In front of each of a robot's two loudspeakers sits a cover that keeps fingers off the cone, lets speech through and comes away without tools. It lies in a round recess 128.4 mm wide and 1 mm deep, on a ledge that reaches inward to 117 mm, and four magnets, 4 mm across, are set flush in that ledge on a 123 mm circle. The robot works indoors among children, and 22 covers are made a year.

The magnets decide the material: the cover must be magnetic, so it is DC01 steel, powder-coated against rust. A 1 mm sheet fills the recess flush, and a diameter of 128 mm leaves 0.2 mm all round for coating and fitting.

Laser cutting makes any pattern without a tool. I use ten rings of four curved slots, 2.4 mm wide, which are too narrow for a finger. Rings 5 mm apart leave 2.6 mm of steel between them, and about 3.6 mm remains between slot ends, so the sheet stays stiff. Some 45% of the slotted area is open.

The outermost slots end at a radius of 56 mm. The rim beyond is solid, so the magnets, which begin at 59.5 mm, pull on full metal.

The cover lies flush, and neither the 0.2 mm gap round it nor a 2.4 mm slot lets a finger get hold. So each cover has a pull: a loop of 1.5 mm polyester cord through the facing ends of two outermost slots, round the 3.6 mm of steel between them. It is tied after coating, with its knot in front, and stands out 15 mm for finger and thumb; a tug lifts that edge first.

CAD program (FreeCAD, mm):

```python
"""Grille."""

import math

import FreeCAD as App
import Part
from FreeCAD import Vector

GRILLE_D = 128
GRILLE_T = 1
SLOT_W = 2.4


def polar(r, angle):
    return Vector(r * math.cos(angle), r * math.sin(angle), 0)


def arc_slot(r, start, end, width):
    """Round-ended slot along an arc about the origin, angles in radians."""
    h = width / 2
    middle = (start + end) / 2
    start_tip = polar(r, start) + polar(h, start - math.pi / 2)
    end_tip = polar(r, end) + polar(h, end + math.pi / 2)
    arcs = [
        Part.Arc(polar(r + h, start), polar(r + h, middle), polar(r + h, end)),
        Part.Arc(polar(r + h, end), end_tip, polar(r - h, end)),
        Part.Arc(polar(r - h, end), polar(r - h, middle), polar(r - h, start)),
        Part.Arc(polar(r - h, start), start_tip, polar(r + h, start)),
    ]
    return Part.Face(Part.Wire([arc.toShape() for arc in arcs]))


blank = Part.makeCylinder(GRILLE_D / 2, GRILLE_T)
slots = []
for r in range(10, 56, 5):
    web = 3 / r  # leaves 3.6 between slot ends; in the outermost ring the pull's cord goes round it
    slot = arc_slot(r, web, math.pi / 2 - web, SLOT_W).extrude(Vector(0, 0, GRILLE_T))
    for i in range(4):
        slots.append(slot.rotated(Vector(0, 0, 0), Vector(0, 0, 1), 90 * i))

result = blank.cut(slots)
Part.show(result)
```
